This body joins four fittings to one air space at 20.7 bar, at the front of a hand pump for bicycle shocks. Distances run along the pump's axis from the front face.

- Front: a hollow M10 x 0.75 screw reaches 5.2 mm in. Behind it turns a 7.9 mm stem, ending at 11.15 mm, with a 1 mm O-ring on a 6.4 mm groove at 8.85 to 10.35 mm.
- At 17 mm, crosswise: a gauge with R1/8 thread, needing 7.4 mm of full thread. Opposite is a bleed valve with M8 x 0.75 thread, an 8.5 mm pilot with a 1 mm ring on a 7 mm groove, and a 10.5 mm shoulder 9 mm off the axis.
- Rear: a check valve with an 8.5 mm nose, ringed the same way, and a 13 mm flange seated at 28 mm. Its spring stands at 23 mm. A 14 mm tube, M14 x 0.75, clamps it.
- A knock bends the tube with 22 N·m at the rear mouth.
- Wet, muddy use; low weight.
- 50,000 a year.

Everything on the axis can be bored from one end or the other, so the head is turned from 6061 aluminium bar. Only the two cross ports need the mill. It is then tumbled and anodised against wet and mud.

The outside is 21 mm. At the edge of the bleed valve's 10.5 mm shoulder the surface is still 9.09 mm off the axis, so the spot face at 9 mm is complete there. The gauge port is tapped down to the axis for its full thread.

The seal bores are 8 mm at the front and 8.6 mm for the other two. Each leaves 0.8 mm for a 1 mm cord, a 20% squeeze, and has a sloping lead-in so that the ring is not cut. A 2.5 mm gallery links all four fittings.

The rear socket ends in a plain mouth, 14.25 mm across and 6 mm long. Thread lock fills the gap round the tube, so the mouth takes bending that would otherwise fall on the thread. The head is 45 mm long.

CAD program (CadQuery, mm):

```python
"""Head."""

import math
import cadquery as cq

EDGE = 0.2
DRILL_UNDER = 0.8  # tap drill under a fine thread
RING_LEAD, RING_ANGLE = 0.45, 20  # lead-in of a bore that takes a ring: its depth a side, and its slope
HEAD_D, HEAD_L, HEAD_EDGE, NOSE_D, NOSE_L = 21, 45, 1, 15, 2.5
PORT_X = 17  # along z, the head's axis; gauge toward -x, bleed valve toward +x
NOSE_THREAD, NOSE_TAP_L, NOSE_CORE_L, SWIVEL_BORE, SWIVEL_FLOOR = 10, 6.2, 7.4, 8, 11.3  # M10 x 0.75, then the bore of the hose's swivel
PORT_D, PORT_SEAL_D, PORT_SEAL_L, PORT_ANGLE = 8, 8.6, 2.5, 30  # the bleed valve's M8 x 0.75, with a bore and lead-in for its ring
GALLERY_D, CHECK_X = 2.5, 23  # the gallery ends in the floor of the check valve's bore
SOCKET_X, SOCKET_PLAIN, PILOT_D, PILOT_L = 28, 1.2, 14.25, 6  # barrel's socket; its mouth, filled with thread lock, takes the tube's bending
GAUGE_THREAD = 9.73
GAUGE_DRILL = 8.8
GAUGE_DRILL_PAST = 1.4  # the tap goes down to the axis, for the 7.4 of full thread that ISO 7-1 asks, and the drill further
SPOT_D, SPOT_R = 11, 9  # spot face under the bleed valve
BARREL_D = 14


def turned(*points):
    """Solid turned about z, its half section through points (diameter, z)."""
    return (
        cq.Workplane("XZ")
        .polyline([(d / 2, z) for d, z in points])
        .close()
        .revolve(360, (0, 0), (0, 1))
    )


def lead_in(d, z, way, angle=RING_ANGLE):
    """Points (diameter, z) of the cone that leads an O-ring into a bore."""
    return [(d + 2 * RING_LEAD, z), (d, z + way * RING_LEAD / math.tan(math.radians(angle)))]


head = turned((0, 0), (NOSE_D, 0), (HEAD_D, NOSE_L), (HEAD_D, HEAD_L), (0, HEAD_L))
head = head.faces(">Z").edges().chamfer(HEAD_EDGE)

bore = turned(
    (0, 0),
    (NOSE_THREAD, 0),
    (NOSE_THREAD, NOSE_TAP_L),
    (NOSE_THREAD - DRILL_UNDER, NOSE_TAP_L),
    (NOSE_THREAD - DRILL_UNDER, NOSE_CORE_L),
    *lead_in(SWIVEL_BORE, NOSE_CORE_L, 1),
    (SWIVEL_BORE, SWIVEL_FLOOR),
    (GALLERY_D, SWIVEL_FLOOR),
    (GALLERY_D, CHECK_X),
    (PORT_SEAL_D, CHECK_X),
    *reversed(lead_in(PORT_SEAL_D, SOCKET_X, -1)),
    (BARREL_D - DRILL_UNDER, SOCKET_X),
    (BARREL_D - DRILL_UNDER, SOCKET_X + SOCKET_PLAIN),
    (BARREL_D, SOCKET_X + SOCKET_PLAIN),
    (BARREL_D, HEAD_L - PILOT_L),
    (PILOT_D, HEAD_L - PILOT_L),
    (PILOT_D, HEAD_L),
    (0, HEAD_L),
)
head = head.cut(bore)
head = head.faces(">Z").edges(cq.selectors.RadiusNthSelector(0)).chamfer(EDGE)

for way, rounds in ((-1, [(GAUGE_DRILL, -GAUGE_DRILL_PAST), (GAUGE_THREAD, 0)]),
                    (1, [(PORT_D, 0), (PORT_SEAL_D, SPOT_R - PORT_SEAL_L), (SPOT_D, SPOT_R)])):
    for d, start in rounds:
        head = head.cut(
            cq.Workplane("YZ", origin=(way * start, 0, PORT_X)).circle(d / 2).extrude(way * HEAD_D)
        )

(mouth_d, _), (_, depth) = lead_in(PORT_SEAL_D, 0, 1, PORT_ANGLE)
mouth = cq.Solid.makeCone(
    mouth_d / 2, PORT_SEAL_D / 2, depth, cq.Vector(SPOT_R, 0, PORT_X), cq.Vector(-1, 0, 0)
)
head = head.cut(cq.Workplane(obj=mouth))

result = head
```
